The rear bearing of a robot joint's motor shaft takes thrust both ways. A lip in its plate holds it on one side; this part holds the other.

- Bearing: outside 37 mm, standing 0.05 mm proud of the floor of a round recess.
- Recess: Ø54.6, 2.71 mm deep, with four M3 threads on Ø44.
- A brake disc of Ø51 turns 0.5 mm above the recess's rim, so nothing may stand out.
- A DIN 471 circlip for a 25 mm shaft turns with the shaft inside this part; its ears sweep up to Ø32.7.
- Thrust: up to 270 N.
- Needed: 3,000 a year, three for each arm.

A flat ring is enough, so it is laser cut from 6061-T6 sheet and countersunk. At 2.66 mm thick it lies on the proud bearing and comes flush with the recess's rim. The disc above keeps its 0.5 mm.

The Ø34 bore has two limits. It must cover part of the bearing's outer ring, and it does so by 1.5 mm all round. It must also clear the circlip's ears, which pass at least 0.65 mm inside it. While the circlip is sprung over the shaft it needs Ø34.2, more than the bore gives, so it must be fitted before this part.

The outside is Ø54, which leaves 0.3 mm of play in the recess; the screws do the locating. The heads of the four countersunk M3 screws lie flush. Their 6.7 mm countersinks lie midway between bore and rim, with 1.6 mm of metal on each side. The thrust is under 70 N for each screw.

The model, in CadQuery:

```python
"""Bearing keeper."""

import cadquery as cq

CLEAR = {2: 2.4, 2.5: 2.9, 3: 3.4, 4: 4.5, 5: 5.5, 6: 6.6, 8: 9}
SUNK_HEAD = 2.24  # ISO 10642, in diameters

bore, r, thick = 17, 27, 2.66
screw_r, m = 22, 3

keeper = (
    cq.Workplane("XY")
    .circle(r)
    .circle(bore)
    .extrude(thick)
    .faces(">Z")
    .workplane()
    .polarArray(screw_r, 45, 360, 4)
    .cskHole(CLEAR[m], SUNK_HEAD * m, 90)
)

result = keeper
```
